The second valve's tuning slide has two legs, and each needs a fixed sleeve on the valve casing. Distances are from the casing's axis.

The casing is 19.5 mm outside, with two 11.7 mm ports facing the same way, 20 mm apart in height. A sleeve stands square on the casing round each port. The slide's leg is 12.56 mm outside, greased, and goes in almost to the casing. The slide's ferrule, 13.5 mm outside, comes to rest against the sleeve's free end at 20.5 mm.

The joint to the casing must seal 0.2 bar of wet breath and stand the slide being pulled out for cleaning. It is made in the same heat as the rest of the valve block. Two per trumpet, 6,000 a year.

With so little length available, every millimetre of sleeve should guide the leg. I saw it from drawn C260 brass tube and hollow one end to the casing's 19.5 mm curve. It then sits directly on the wall and measures 10.75 mm at top and bottom and 13.5 mm at the sides.

The bore is reamed to 12.6 mm, which leaves 0.04 mm on the leg for grease. The outside is 13.5 mm, flush with the ferrule that meets it, so the wall is 0.45 mm and 6.5 mm stays free between the two sleeves.

Silver solder round the saddle-shaped end makes the joint. The outside is silver-plated, the bore left bare.

CAD program (CadQuery, mm):

```python
"""Second outer tube."""

from math import sqrt
import cadquery as cq

OUTER, SOCKET = 13.5, 12.6  # outer tubes and ferrules
CASING = 19.5
SECOND_SEAM = 20.5


def sink(tube, d):
    """Where a piece of diameter d begins, from the axis of the tube that it is coped to."""
    return sqrt(tube**2 - d**2) / 2 - 0.01


start = sink(CASING, OUTER)

# The hollow that fits a piece to a tube.
cope = cq.Workplane("XZ").circle(CASING / 2).extrude(15, both=True)

tube = (
    cq.Workplane("XY", origin=(0, 0, start))
    .circle(OUTER / 2)
    .circle(SOCKET / 2)
    .extrude(SECOND_SEAM - start)
    .cut(cope)
)

result = tube
```
